A locket hangs from its chain by a loose loop, and this part ties that loop to the locket's back. The datum is the back's open edge at the end of its oval, where the 0.3 mm wall drops straight for 1.2 mm. The loop's eye is 1.5 mm inside, 2.2 mm wide and 0.4 mm thick, and must swing freely. So that the locket doesn't nod forward, the loop has to hang level with the datum edge. Pulls reach 25 N from any direction. It's worn on skin, so nickel is barred, and 10,000 are needed yearly.

One turn of 1 mm brass wire does the job, bent round a mandrel to 5 mm outside. The 3 mm hole passes the 2.2 mm eye, and the 1 mm wire lies loose in its 1.5 mm bend.

A round wire would touch the wall almost at a point, so a flat 0.4 mm deep is ground on it. That gives 2.2 mm² for solder, or 11 MPa at 25 N. The ring's 2 degree gap lies in the flat, where the solder closes it.

The joint is centred 0.65 mm below the edge to stay on the straight wall. The flat is therefore ground 9 degrees off square, so the ring leans and its far side rises 4.1 x sin 9° = 0.64 mm, level with the edge.

In its own plane the ring holds 25 N. Square to that, I estimate it bends at about 9 N, which misses the brief; it should bend before the joint fails, and can be bent back. That isn't enough: the ring must give way to a staple of 1.1 mm wire, 3 mm wide inside, with both feet soldered to the wall and its bar 1.4 mm out from it, level with the edge. The arm drops from 4.1 mm to √(1.4² + 0.65²) = 1.54 mm, so by the same estimate the staple bends at 9 x 1.1³ x 4.1 / 1.54 = 32 N. The 0.3 mm wall under its feet could give first, so that needs a pull test at 25 N in each direction.

The model, in CadQuery:

```python
"""Ring. The origin is its centre and XY its own plane; the wall lies toward -Y, and the back's open edge toward +Z."""

import cadquery as cq

WIRE_D = 1
RING_R = 2
RING_LEAN = 9  # toward the back's open edge, so that the shut locket hangs plumb
RING_FLAT = 0.4  # ground off where the ring is soldered to the wall
RING_GAP = 2  # degrees, buried in the solder
RING_FOOT = RING_R + WIRE_D / 2 - RING_FLAT

ring = (
    cq.Workplane("YZ")
    .moveTo(-RING_R, 0)
    .circle(WIRE_D / 2)
    .revolve(360 - RING_GAP, (0, 0, 0), (0, 1, 0))
    .rotate((0, 0, 0), (0, 0, 1), RING_GAP / 2)
)

ground_off = (
    cq.Workplane("XZ", origin=(0, -RING_FOOT, 0))
    .transformed(rotate=(-RING_LEAN, 0, 0))
    .rect(2 * RING_R + WIRE_D, 2 * RING_R)
    .extrude(WIRE_D)
)

result = ring.cut(ground_off)
```
